Above the doorway of a machine cabin, this part spans the 2,376 mm between two corner posts and carries a pair of sliding doors, 20 kg each, that hang about 360 mm either side of the middle when shut. A guide rail, 2,340 long, lies along its inner face on the centre line, with M6 screws every 60 mm out to ±1,140 that reach 7 mm past the rail. On top sit two door sensors, 12 mm high, each with M4 screws at 350 and 370 from the middle and 14 mm inward of the centre line; the tags pass 52 mm above the centre line and must come within 15 mm. One per cabin makes 30 a year.

The rail needs 39 threads along a hollow beam that nobody can reach into. So the wall itself has to hold them: S235 square tube, 60 x 60 x 6, gives M6 one full diameter of thread. It is sawn to 2,376, drilled, tapped, welded between the posts and painted.

The depth of 60 also sets the sensors. They stand on the top face at 30, end at 42, and see the tags across 10 mm, inside the 15 allowed.

Stiffness is ample. Two doors of 200 N, each 828 from its post, bend the tube with 166 N m, about 8 MPa, and let it sag some 0.8 mm if the posts give no restraint. The four M4 threads for the sensors go through the top wall only.

The model, in CadQuery:

```python
"""Door header."""

import cadquery as cq


def span(size, middle=0):
    return middle - size / 2, middle + size / 2


def row(count, pitch, middle=0):
    return [middle + pitch * (k - (count - 1) / 2) for k in range(count)]


SIDES = (-1, 1)
SKIN = 2  # covers and wall sheets
RAIL_PITCH = {25: 60, 30: 80, 35: 80}
SWITCH_HOLES = span(20)
CABIN_X = 1250
STUD = (60, 60, 4)
TAPPED_STUD = (60, 60, 6)
STUD_X = CABIN_X - SKIN - STUD[0] / 2
DOOR_BLOCKS = (240, 480)
DOOR_SWITCH_AT = (sum(DOOR_BLOCKS) / 2, 14)


def tube(length, section):
    """Hollow section EN 10210 (width, height, wall), corner radius 1.5 walls."""
    w, h, wall = section
    bore = cq.Workplane("XY").box(length, w - 2 * wall, h - 2 * wall).edges("|X").fillet(0.5 * wall)
    return cq.Workplane("XY").box(length, w, h).edges("|X").fillet(1.5 * wall).cut(bore)


def rail_holes(size, length):
    return row(int((length - 40) // RAIL_PITCH[size]) + 1, RAIL_PITCH[size])


def door_rail_length():
    return 2 * STUD_X - STUD[0] - 36


rail_drills = (
    cq.Workplane("XZ")
    .pushPoints([(x, 0) for x in rail_holes(25, door_rail_length())])
    .circle(6 / 2)
    .extrude(-STUD[0])
)
switch_drills = (
    cq.Workplane("XY")
    .pushPoints([(side * DOOR_SWITCH_AT[0] + x, DOOR_SWITCH_AT[1]) for side in SIDES for x in SWITCH_HOLES])
    .circle(4 / 2)
    .extrude(STUD[0])
)

header = tube(2 * STUD_X - STUD[0], TAPPED_STUD).cut(rail_drills).cut(switch_drills)

result = header
```
